This is the core of the single rear caster wheel of a robotic mower of up to 15 kg. Taking the wheel's centre as datum, it turns on a 7.8 mm axle in two flanged plain bushes, 8 mm inside before they are pressed in, 10 mm outside and 9 mm long under a 1 mm flange, between fork legs whose inner faces lie 29.5 mm to either side. A rubber tyre 56 mm wide with a 77 mm bore is stretched over it. The wheel carries 44 N at rest and 130 N over bumps, and runs in wet grass and grit; 60,000 are needed a year.

A wide wheel with a light load needs stiffness, not bulk. So the hub is a rim and a central boss joined by one 3 mm web in the middle plane, in PP-GF30, which doesn't rust. Both sides are open, and two mould halves meeting at the centre form it without slides.

The rim is 79 mm across in the middle, so a 77 mm tyre is stretched by 2.6% and grips without glue. It falls by 0.3 mm in radius toward each side, which is draft for the mould and a slight crown for the tyre.

The boss ends 28.2 mm from the middle. With the bush's flange that leaves 0.3 mm to each fork leg. Putting the bushes at the far ends gives them the widest stance against tilting, and 130 N on two 8 by 9 mm bearing areas is about 0.9 MPa. A ring 58 mm across stands on each side of the web and ends 5 mm short of the rim's edge.

The model, in CadQuery:

```python
"""Caster hub."""

import cadquery as cq

WALL = 3
COVE = WALL / 2
ROOT = 0.8
CASTER_W = 56
CASTER_HUB_R = 39.5
CASTER_HUB_RING, CASTER_BOSS = (29, 5), (16, 28.2)  # ring: radius, depth; boss: diameter, half length


def rims(*radii):
    """A filter for the circular edges of the given radii."""
    return lambda e: any(abs(e.radius() - radius) < 1e-3 for radius in radii)


half, r, (ring_r, sunk), (boss_d, end), seat = CASTER_W / 2, CASTER_HUB_R, CASTER_HUB_RING, CASTER_BOSS, 4.96
side = [(r - 0.3, half), (r - 3.7, half), (r - 4.3, 1.5), (ring_r + 0.4, 1.5), (ring_r, half - sunk), (ring_r - 2, half - sunk), (ring_r - 2.4, 1.5),
        (boss_d / 2 + 0.3, 1.5), (boss_d / 2, end), (seat + 0.4, end), (seat, end - 0.4), (seat, end - 9.2), (4.7, end - 9.5)]  # seats of 8 x 10 x 10 flanged bushes

hub = (
    cq.Workplane("XZ")
    .polyline([(r, 0), *side, (4.4, 0), *[(x, -z) for x, z in side[::-1]]])
    .close()
    .revolve(360, (0, 0), (0, 1))
)
hub = hub.edges("%CIRCLE").filter(rims(r - 3.7)).fillet(1)
hub = hub.edges("%CIRCLE").filter(rims(r - 4.3, boss_d / 2 + 0.3)).fillet(COVE)
hub = hub.edges("%CIRCLE").filter(rims(ring_r + 0.4, ring_r - 2.4)).fillet(ROOT)

result = hub
```
